Each of the three motors in a toy claw machine drives its first gear through this piece, at 7,000 rpm, and with the power off the load must not turn the motor back. The gear is an acetal spur wheel with 32 teeth of module 0.5, 20° and 3 mm face, and has to turn once for 32 turns of the motor. Its axis crosses 10.5 mm from the motor's.

Heights count from the wheel's axis. The motor's 2 mm shaft comes down from above and ends at 1.8 mm; the motor's nose ends at 9.2 mm. At assembly motor and worm go in together through a 6.2 mm hole. A stalled motor gives 2.7 mN m, and the wheel's teeth then push with about 4 N. That makes 300,000 a year.

One turn per tooth asks for a single start. The wheel's pitch radius is 8 mm, which leaves 2.5 mm for the worm: 5 mm pitch diameter and 6 mm outside, just small enough for the hole. The lead is 1.57 mm on a 15.7 mm circumference, a slope of 1 in 10. Plastic on plastic rubs with more than that, so the wheel cannot drive the worm.

Nylon runs against the acetal wheel, as unlike plastics wear each other less.

The thread reaches 4 mm below the wheel's axis, where the wheel's tip circle leaves the worm. Upward it goes on to 8.7 mm, 0.5 mm short of the motor's nose, and so grips about 6.3 mm of shaft. The bore is 1.95 mm for a press fit, with a funnel at the top, and 0.9 mm of wall remains under the thread.

The mould splits along the axis, and a pin draws out of the bore.

CAD program (build123d, mm):

```python
"""Worm. Single start, right hand; a gap lies on +x at z = 0."""

from math import pi, radians, tan
from build123d import *

MODULE = 0.5
PRESSURE = 20
WORM_D, WORM_TOP, WORM_FOOT = 5, 8.7, -4
AXLE_D = 2
PRESS = 0.05
ADD = Mode.ADD
CUT = Mode.SUBTRACT


def rise(sketch, z0, z1, draft=0, mode=ADD, on=Plane.XY):
    """Extrudes a sketch from z0 to z1, up or down, narrowing by the draft."""
    solid = extrude(sketch, abs(z1 - z0), dir=(0, 0, 1), taper=draft, mode=Mode.PRIVATE)
    if z1 < z0:
        solid = solid.mirror(Plane.XY)
    add(on.offset(z0).location * solid, mode=mode)


def polygon(*points):
    area = sum(a[0] * b[1] - b[0] * a[1] for a, b in zip(points, points[1:] + points[:1]))
    with BuildSketch() as sketch:
        Polygon(*(points if area > 0 else points[::-1]), align=None)
    return sketch.sketch


def pegs(points, d, z0, z1, draft=0, mode=ADD, on=Plane.XY):
    """Round pegs or holes, d across at z0."""
    with BuildSketch() as sketch:
        with Locations(*points):
            Circle(d / 2)
    rise(sketch.sketch, z0, z1, draft, mode, on)


lead, slope = pi * MODULE, tan(radians(PRESSURE))
root, past = WORM_D / 2 - 1.25 * MODULE, WORM_D / 2 + MODULE + 0.1
half = lead / 4 + 0.03
narrow, wide = half - 1.25 * MODULE * slope, half + (MODULE + 0.1) * slope
groove = sweep(Plane.XZ * polygon((root, -narrow), (past, -wide), (past, wide), (root, narrow)), Wire(Edge.make_helix(lead, lead, WORM_D / 2)), is_frenet=True)
with BuildPart() as worm:
    pegs([(0, 0)], WORM_D + 2 * MODULE, WORM_FOOT, WORM_TOP)
    for k in range(round(WORM_FOOT / lead) - 1, round(WORM_TOP / lead) + 1):
        add(Pos(0, 0, k * lead) * groove, mode=CUT, clean=False)
    pegs([(0, 0)], AXLE_D - PRESS, WORM_FOOT, WORM_TOP, mode=CUT)
    pegs([(0, 0)], AXLE_D + 0.4, WORM_TOP, WORM_TOP - 0.5, 30, CUT)

result = worm.part
```
